The servo of a wafer prealigner stands in an opening of the deck and drives the spindle by a belt below. This part carries the servo and sets the belt's tension.

- Datum: motor axis in mid-setting, deck's underside; mm.
- Motor: flange 40 square, its face level with the deck's underside; pilot 30 across and 2.5 long; two M4 clearance holes on a 46 circle at 45 and 225 degrees, screwed from above.
- Deck: opening 42 in x, 45 in y; M4 threads at (±36.5, 3) and (±36.5, 19).
- Spindle axis at (30.6, -42.1). Its pulley's rim is 72 across, with its top 9 below the deck; a 26 hub rises from it.
- Belt pull up to 52 N; peak motor torque 0.45 N m.
- Tensioning: at least 1.5 of centre distance each way.
- 300 a year.

A flat plate under the deck does both jobs. It is laser cut from 5 mm 6061-T6 with the motor's seat under size. The seat is then bored to 30 mm and the two M4 threads are tapped in the same holding.

The motor's screws come from above, so their threads are in the plate, and 5 mm gives them seven turns. It also leaves 4 mm above the spindle pulley, which runs partly under the plate.

The opening leaves the motor 2.5 mm each way in y but only 1 mm in x, so the four slots run along y. They are 4.5 mm wide and allow 2 mm each way, which changes the 52 mm between the axes by 1.6 mm.

At 86 mm long, the plate laps the deck by 22 mm on both sides of the opening. Its 49 mm width is set 3 mm off the motor's axis, away from the spindle, and so leaves 4 mm beyond the outer slots.

The part in OpenSCAD (millimetres):

```openscad
// Motor plate. z = 0 is its lower face; the deck's underside is at z = 5.

$fn = 96;

CLEAR_4 = 4.5;
MOTOR_PILOT = 30;
MOTOR_SCREW_R = 23;
MOTOR_PLATE_L = 86;
MOTOR_PLATE_W = 49;
MOTOR_PLATE_T = 5;
MOTOR_PLATE_Y = 3;
TENSION_TRAVEL = 4;
MOTOR_PLATE_SCREWS = [for (s = [-1, 1], y = [3, 19]) [s * 36.5, y]];

eps = 0.01;

function ring(radius, count, first = 0) =
    [for (k = [0 : count - 1]) radius * [cos(first + k * 360 / count), sin(first + k * 360 / count)]];

MOTOR_SCREWS = ring(MOTOR_SCREW_R, 2, 45);

// A rectangle with rounded corners, extruded up.
module slab(width, length, height, radius) {
    linear_extrude(height)
        offset(r = radius)
            square([width - 2 * radius, length - 2 * radius], center = true);
}

// Slots through a plate that stands on z = 0; length is between the end centres.
module slots(points, length, width, depth, angle = 0) {
    for (p = points)
        translate([p[0], p[1], -eps])
            rotate(angle)
                linear_extrude(depth + 2 * eps)
                    hull()
                        for (s = [-1, 1])
                            translate([s * length / 2, 0])
                                circle(d = width);
}

// Holes through a plate that stands on z = 0.
module drill(points, diameter, depth) {
    for (p = points)
        translate([p[0], p[1], -eps])
            cylinder(d = diameter, h = depth + 2 * eps);
}

difference() {
    translate([0, MOTOR_PLATE_Y, 0])
        slab(MOTOR_PLATE_L, MOTOR_PLATE_W, MOTOR_PLATE_T, 4);
    drill([[0, 0]], MOTOR_PILOT, MOTOR_PLATE_T);  // 40 mm servo flange: pilot 30, two M4 on 46
    drill(MOTOR_SCREWS, 4, MOTOR_PLATE_T);
    slots(MOTOR_PLATE_SCREWS, TENSION_TRAVEL, CLEAR_4, MOTOR_PLATE_T, 90);
}
```
